A drone's camera hangs from a bracket shaped like an L, and the L needs a diagonal on each side. Design that strut; one shape should serve both sides.

Take the front lower edge of the bracket's upper stub as datum, and measure rearward and down. The stub is 6 mm wide, and its underside runs 9.9 mm rearward. In it is a slot 3.3 mm wide, 6 mm long and 6.3 mm deep, centred 5 mm rearward. The rear post is also 6 mm wide. Its front face is 44.4 mm rearward, and its lower end, 51 mm down, is cut off at 45 degrees. That cut lies 3 mm behind a 45 degree line through the datum, and has an M2.5 thread square to it, whose axis crosses that line 46.5 mm rearward and 46.5 mm down.

A 500 g sensor in a 4 g landing puts about 6 N of tension in each strut. Both bracket faces are printed, and their distance may vary by 0.3 mm. 120 a year.

Six newtons is little, so the strut's shape follows from how it joins. It is sintered in PA12, 6 mm thick to sit flush with stub and post, and runs at 45 degrees from one to the other. The section is 7 mm deep along the free length.

At the foot it thins to a 3 mm tail that lies on the post's slanted cut, with a 2.9 mm hole for the M2.5 screw. The net section there is 3.1 x 3 mm, so 6 N gives about 0.6 MPa. The step behind the tail bears on the post's front face and places the strut.

At the top a tenon of 3 x 5 x 6 mm enters the slot. It has 0.15 mm on each flank for glue, but 0.5 mm in front and behind. Front to back, that takes up the 0.3 mm of scatter, because the post alone sets the position. Up and down, a gap of 0.3 mm between the strut's top shoulder and the stub's underside does: without it, a bracket 0.3 mm short in height would hold the tail 0.2 mm off its cut. The tenon starts from the lowered shoulder, so 5.7 mm of it stand in the slot, with 0.6 mm free above, of which a short bracket leaves 0.3 mm. The shape is the same from both sides, so one part serves left and right.

CAD program (OpenSCAD, mm):

```openscad
// Brace. y runs rearward and z up; the datum, the stub's front lower edge, lies at y = -91, z = 188, and x = 0 is the middle of the thickness.

$fn = 96;

eps = 0.01;

LEAD_IN = 0.5;
M25_HOLE = 2.9;
CRADLE_FRONT = -95;
CRADLE_CORNER = 4;
CHEEK_T = 6;
CHEEK_LOW = 137;
CHEEK_POST = 24;
BRACE_W = 7;
BRACE_SEAM = 188;
BRACE_TAIL = 3;
BRACE_SCREW_UP = 4.5;
BRACE_TENON = [3, 5, 6];
SHOULDER_GAP = 0.3;  // under the stub, so that the tail lies on its cut even if the bracket is that much short in height
WALL_T = 4;  // behind the camera's base
CAMERA_AT = [14, -58, 157];  // the lens axis at the body's front
CAMERA_H = 62.8;
CAMERA_BASE = CAMERA_AT[1] + CAMERA_H / 2;
CRADLE_BACK = CAMERA_BASE + WALL_T;
BRACE_FRONT = CRADLE_FRONT + CRADLE_CORNER;
POST_FRONT = CRADLE_BACK - CHEEK_POST;

// The point [y, z] at that height, so deep behind the brace's outer face.
function on_brace(z, depth = 0) = [BRACE_FRONT + BRACE_SEAM - z + depth * sqrt(2), z];

function at_post(depth) = [POST_FRONT, on_brace(0, depth)[0] - POST_FRONT];

BRACE_SCREW = on_brace(CHEEK_LOW + BRACE_SCREW_UP);
TENON_Y = on_brace(BRACE_SEAM, BRACE_W / 2)[0];
SHOULDER_Z = BRACE_SEAM - SHOULDER_GAP;

module bar() {
    rotate([90, 0, 90])
        linear_extrude(CHEEK_T, center = true)
            polygon([
                on_brace(SHOULDER_Z),
                on_brace(CHEEK_LOW),
                on_brace(CHEEK_LOW, BRACE_TAIL),
                at_post(BRACE_TAIL),
                at_post(BRACE_W),
                on_brace(SHOULDER_Z, BRACE_W)
            ]);
}

// Stands on z = 0 and reaches eps below it; its top edges are chamfered.
module tenon() {
    hull()
        for (inset = [0, LEAD_IN])
            translate([inset - BRACE_TENON[0] / 2, inset - BRACE_TENON[1] / 2, -eps])
                cube([
                    BRACE_TENON[0] - 2 * inset,
                    BRACE_TENON[1] - 2 * inset,
                    BRACE_TENON[2] - LEAD_IN + inset + eps
                ]);
}

module screw_hole() {
    translate([0, BRACE_SCREW[0], BRACE_SCREW[1]])
        rotate([-45, 0, 0])
            translate([0, 0, -eps])
                cylinder(d = M25_HOLE, h = BRACE_TAIL + 2 * eps);
}

module brace() {
    difference() {
        union() {
            bar();
            translate([0, TENON_Y, SHOULDER_Z])
                tenon();
        }
        screw_hole();
    }
}

brace();
```
